Design the swivelling holder for the front support roller of a 3.55 kg cleaning robot. Take heights from the floor and distances from the swivel axis.

- The roller is a barrel 24 mm in diameter and 22.5 mm wide, or 24.7 mm over its hubs. It turns on a 2.5 × 30 mm steel pin, 10.5 mm behind the swivel axis and 12 mm up.
- A steel stem, 5 mm in diameter with a knurled end, reaches down from 34 to 27 mm. Its 9 mm collar rests on the holder at 34 mm.
- All this turns endlessly in a round well of 46 mm, whose roof is at 35.5 mm.
- Worst load: the robot's whole weight, 35 N, when the nose lands.
- The robot crosses door sills at 0.3 m/s. Its underside rides up first, so that a sill's edge meets this part about 13 mm up.
- Hair and damp dust get in.
- 60,000 a year.

An edge 13 mm up is higher than the roller's axis, so the roller alone could not climb it. The fork is therefore a hood whose nose curves from 6.5 mm up to about 18 mm above the floor and slides over edges.

It is moulded in acetal, which is tough, takes press fits and does not mind damp. The outline stays within a 22 mm radius, 1 mm inside the well. The cheeks are about 3 mm thick and leave 0.3 mm beside each roller hub. The pin ends just short of their outer faces, so each carries 17.5 N on 2.4 mm of a 2.5 mm pin, only about 3 MPa.

The pin's eyes are 0.08 mm undersize and slit downward, so they spring open to grip it, while the floor's load presses the pin up into solid material. A 9.6 mm boss takes the stem in a 4.92 mm bore. The thick nose is cored from above to 1.8 mm walls.

The model, in FreeCAD:

```python
"""Caster fork."""

import math

import FreeCAD as App
import Part
from FreeCAD import Vector

WALL = 2
DRAFT = 0.6
CORNER_R = 1
AXLE_D = 5
TRAIL = 10.5
BARREL_R = 12
BARREL_W = 22.5
CASTER_PIN_D = 2.5
FORK_R, FORK_W, FORK_TOP, STEM_FOOT = 22, 32, 27, 34

SLOPE = math.tan(math.radians(DRAFT))


def sided(points, side):
    return [(side * x, y) for x, y in points]


def poly(points, r, z, inset=0):
    """An anticlockwise outline with round corners, its sides moved in by inset."""
    points = [Vector(x, y, z) for x, y in points]
    corners = []
    for i, p in enumerate(points):
        u = (p - points[i - 1]).normalize()
        v = (points[(i + 1) % len(points)] - p).normalize()
        a, b = Vector(u.y, -u.x, 0), Vector(v.y, -v.x, 0)
        turn = 1 if u.cross(v).z > 0 else -1
        centre = p - (a + b) * (turn * r / (1 + a.dot(b)))
        reach = turn * r - inset
        middle = (a + b).normalize()
        corners.append((centre + a * reach, centre + middle * reach, centre + b * reach))
    edges = []
    for i, corner in enumerate(corners):
        edges.append(Part.Arc(*corner).toShape())
        edges.append(Part.LineSegment(corner[2], corners[(i + 1) % len(corners)][0]).toShape())
    return Part.Wire(edges)


def prism(points, r, start, end):
    """The outline extruded from start to end, narrowing by the draft."""
    return Part.makeLoft([poly(points, r, start), poly(points, r, end, abs(end - start) * SLOPE)], True, True)


def fork_arch():
    """The room for the roller, seen from below."""
    front, half = TRAIL - BARREL_R - 1.4, BARREL_W / 2 + 1.5
    points = [(-half, 40), (-half, front + 3.5), (-half / 2, front), (half / 2, front), (half, front + 3.5), (half, 40)]
    top = FORK_TOP - WALL
    arch = prism(points, 3, 0, top)
    return arch.makeFillet(CORNER_R, [e for e in arch.Edges if e.BoundBox.ZMin > top - 0.1])


def fork_body(inset=0):
    """A hood that curves from the nose down to the cheeks."""
    nose, low, tail = -FORK_R - 1 + inset, 6.5 + inset, TRAIL + 5.5

    def at(y, z):
        return Vector(-FORK_W, y, z)

    arc = Part.Arc(at(nose, FORK_TOP - 6), at(nose + 6.5 - 0.3 * inset, low + 4.5 - 0.3 * inset), at(-3, low)).toShape()
    lines = Part.makePolygon([at(-3, low), at(tail - 2, low + 2.5), at(tail - 0.3, BARREL_R + 1), at(tail, FORK_TOP),
                              at(nose - 0.2, FORK_TOP), at(nose, FORK_TOP - 6)])
    profile = Part.Face(Part.Wire([arc] + lines.Edges)).extrude(Vector(2 * FORK_W, 0, 0))

    # The plan is a disc with flat sides, whose walls have draft
    narrowing = FORK_TOP * SLOPE
    r, half = FORK_R - inset, FORK_W / 2 - inset
    cone = Part.makeCone(r - narrowing, r, FORK_TOP)
    flats = Part.makePolygon([Vector(narrowing - half, -40, 0), Vector(half - narrowing, -40, 0),
                              Vector(half, -40, FORK_TOP), Vector(-half, -40, FORK_TOP), Vector(narrowing - half, -40, 0)])
    slab = Part.Face(flats).extrude(Vector(0, 80, 0))
    return profile.common(cone.common(slab))


def fork_core():
    """The hollow in the nose, with its floor and upright corners rounded."""
    core = [(20, -30), (20, -3.1), (10.5, -3.1), (7.4, -4.6), (3.6, -4.6), (2, -5.2)]
    hollow = fork_body(1.8).common(prism(core + sided(core, -1)[::-1], 2, FORK_TOP, 0))
    hollow = hollow.Solids[0]
    floor = [e for e in hollow.Edges if e.BoundBox.ZMax < FORK_TOP - 1]
    uprights = [e for e in hollow.Edges
                if e.BoundBox.ZMax > FORK_TOP - 1 > e.BoundBox.ZMin and abs(e.CenterOfMass.x) > 13]
    return hollow.makeFillet(CORNER_R, floor + uprights)


def fork_eye():
    """A slit eye that grips the pin."""
    eye = Part.makeCylinder(CASTER_PIN_D / 2 - 0.04, 2 * FORK_W, Vector(-FORK_W, TRAIL, BARREL_R), Vector(1, 0, 0))
    slit = Part.makeBox(2 * FORK_W, 1.4, BARREL_R - 7, Vector(-FORK_W, TRAIL - 0.7, 7))
    return eye.fuse(slit)


fork = fork_body().cut(fork_arch())
# The nose is cored from above
fork = fork.cut(fork_core())

stem = STEM_FOOT - FORK_TOP
fork = fork.fuse(Part.makeCone(9.6 / 2, 9.6 / 2 - stem * SLOPE, stem, Vector(0, 0, FORK_TOP))).removeSplitter()
fork = fork.cut(Part.makeCylinder((AXLE_D - 0.08) / 2, stem + 0.5, Vector(0, 0, FORK_TOP - 0.5)))
# A chamfer at the mouth of the hole
fork = fork.cut(Part.makeCone(AXLE_D / 2 - 0.4, AXLE_D / 2 + 0.4, 0.8, Vector(0, 0, STEM_FOOT - 0.8)))
fork = fork.cut(fork_eye())

result = fork
Part.show(result)
```
